The last link of a serving arm offers tools an ISO 9409-1-50-4-M6 face and houses a 36 mm circuit board with plugs, two 8 mm push buttons and an M8 socket. Taking the tool face as datum, the last joint's output meets it 38.5 mm behind, with a 37 mm spigot 2.5 mm long and a 2 mm dowel at 20.3 mm radius in line with the tool's dowel; a clamp ring 61 mm across hooks 4.2 mm past that plane behind a 48.6 mm collar 2.4 mm thick, and a rubber band reaches 7.5 mm past it and must grip a 61 mm land. It carries 30 N at the face besides the gripper, and up to 36 Nm of twist, among steam and splashes; 1,000 are made a year.

Both ends must run true to each other, so I turn the piece from 6061-T6 bar, drill the rest in a jig and paint it with the mating faces masked.

The outside is 60 mm, 3 under the standard's, so tools must centre in the recess; it leaves 2 mm beyond the M6 threads on their 50 mm circle. One 37 mm bore from the rear serves both as the spigot's seat and as the board's room. It ends 16.5 mm behind the tool face, where three M2 screws hold the board. The M6 holes end well short of that depth, so no splash gets in through them.

A well 25 mm across goes on to 11 mm behind the face and leaves a 6 mm floor under the standard's recess. Buttons and socket sit in the 11.5 mm thick side wall, 25.5 mm behind the face, clear of the band.

The part in FreeCAD (millimetres):

```python
"""Tool flange."""

import FreeCAD as App
import Part
from FreeCAD import Vector

X, Y, Z = Vector(1, 0, 0), Vector(0, 1, 0), Vector(0, 0, 1)

FLANGE_REACH = 83.5
PITCH = {2: 0.4, 6: 1}
DOWEL_FIT = 0.02
LEAD_IN = 0.5

MOUTH_Z, SPIGOT_D, SPIGOT_L, NECK_D, NECK_L, COLLAR_D, COLLAR_T = -10, 37, 2.5, 44.2, 4.5, 48.6, 2.4
KEY_D, KEY_R = 2, 20.3
SOCKET_D, BAND_W = 61, 17.5
BRANCH_Z = 35
FLANGE_L = FLANGE_REACH - BRANCH_Z + MOUTH_Z
FLANGE_D, ISO_PCD, ISO_RECESS_D, ISO_RECESS, ISO_DOWEL_D, ISO_DOWEL_DEPTH, ISO_THREAD = 60, 50, 31.5, 5, 6, 6, 9
FLANGE_BOARD_Z = -16.5
FLANGE_BOARD_R = 15
FLANGE_WELL_D = 25
FLANGE_WELL_Z = -11
BUTTON_D, BUTTON_HEAD_D, BUTTON_Z, BUTTON_AT, BUTTON_STEP = 8, 9.5, -25.5, 12, 24
TOOL_SOCKET_AT, TOOL_SOCKET_M = -55, 8


def turned(points):
    """A solid of revolution about z from the corners (radius, z) of its half section."""
    corners = [Vector(r, 0, z) for r, z in points]
    return Part.Face(Part.makePolygon(corners + corners[:1])).revolve(Vector(0, 0, 0), Z, 360)


def on_circle(pcd, count, z, start=0, down=False):
    """Places on a bolt circle, their z out of the face."""
    return [App.Placement(Vector(0, 0, 0), App.Rotation(Z, start + 360 * k / count))
            * App.Placement(Vector(pcd / 2, 0, z), App.Rotation(X, 180 * down)) for k in range(count)]


def on_rim(d, z, angle):
    """A place on a cylinder, its z outward."""
    return (App.Placement(Vector(0, 0, 0), App.Rotation(Z, angle))
            * App.Placement(Vector(d / 2, 0, z), App.Rotation(Y, 90)))


def drilled(places, d, depth, sink=0, core=0, on=0):
    """Tools for a set of holes. Under a blind thread or reamed seat the drill goes on, with radius core."""
    r, above = d / 2, 0.2
    mouth = [(sink / 2 + above, above), (r, r - sink / 2)] if sink else [(r, above)]
    bottom = [(r, -depth)]
    if core:
        bottom += [(core, -depth), (core, -depth - on)]
    tip = 0.6 * core
    tool = turned([(0, above), *mouth, *bottom, (0, bottom[-1][1] - tip)])
    # Keeps the seam away from the planes of symmetry
    seam = App.Placement(Vector(0, 0, 0), App.Rotation(Z, 40))
    return [tool.transformed((place * seam).toMatrix()) for place in places]


def tapped(places, m, depth, blind=False):
    if blind:
        return drilled(places, m, depth, core=(m - PITCH[m]) / 2, on=3 * PITCH[m])
    return drilled(places, m, depth)


def reamed(places, d, depth):
    return drilled(places, d, depth, sink=round(d + 0.6, 1), core=d / 2 - 0.1, on=0.5)


def tool_flange_body():
    r, bore, seat = FLANGE_D / 2, SPIGOT_D / 2, -FLANGE_L + MOUTH_Z + BAND_W
    return turned([
        (bore, -FLANGE_L + 0.3), (bore + 0.3, -FLANGE_L),
        # the collar, and the groove for the clamp's lip
        (COLLAR_D / 2, -FLANGE_L), (COLLAR_D / 2, COLLAR_T - FLANGE_L),
        (NECK_D / 2, COLLAR_T - FLANGE_L), (NECK_D / 2, NECK_L - FLANGE_L),
        (SOCKET_D / 2, NECK_L - FLANGE_L), (SOCKET_D / 2, seat), (r, seat + 0.5),
        (r, -0.8), (r - 0.8, 0),
        (ISO_RECESS_D / 2 + LEAD_IN, 0), (ISO_RECESS_D / 2, -LEAD_IN),
        (ISO_RECESS_D / 2, -ISO_RECESS), (0, -ISO_RECESS),
        (0, FLANGE_WELL_Z), (FLANGE_WELL_D / 2, FLANGE_WELL_Z),
        (FLANGE_WELL_D / 2, FLANGE_BOARD_Z), (bore, FLANGE_BOARD_Z),
    ])


def tool_flange_holes():
    wall = (FLANGE_D - SPIGOT_D) / 2 + 1
    button_places = [on_rim(FLANGE_D, BUTTON_Z, BUTTON_AT + k * BUTTON_STEP) for k in (-0.5, 0.5)]
    tool_socket = on_rim(FLANGE_D, BUTTON_Z, TOOL_SOCKET_AT)
    return [
        *tapped(on_circle(ISO_PCD, 4, 0, 45), 6, ISO_THREAD, blind=True),
        *reamed(on_circle(ISO_PCD, 1, 0), ISO_DOWEL_D, ISO_DOWEL_DEPTH),
        # For the output's dowel, so that a joint goes together one way only
        *reamed(on_circle(2 * KEY_R, 1, -FLANGE_L, down=True), KEY_D + DOWEL_FIT, SPIGOT_L),
        *tapped(on_circle(2 * FLANGE_BOARD_R, 3, FLANGE_BOARD_Z, 90, True), 2, 5, blind=True),
        *drilled(button_places, BUTTON_D, wall, sink=BUTTON_HEAD_D + 1),
        *tapped([tool_socket], TOOL_SOCKET_M, wall),
    ]


def make_tool_flange():
    flange = tool_flange_body()
    for hole in tool_flange_holes():
        flange = flange.cut(hole)
    return flange.removeSplitter()


result = make_tool_flange()
Part.show(result)
```
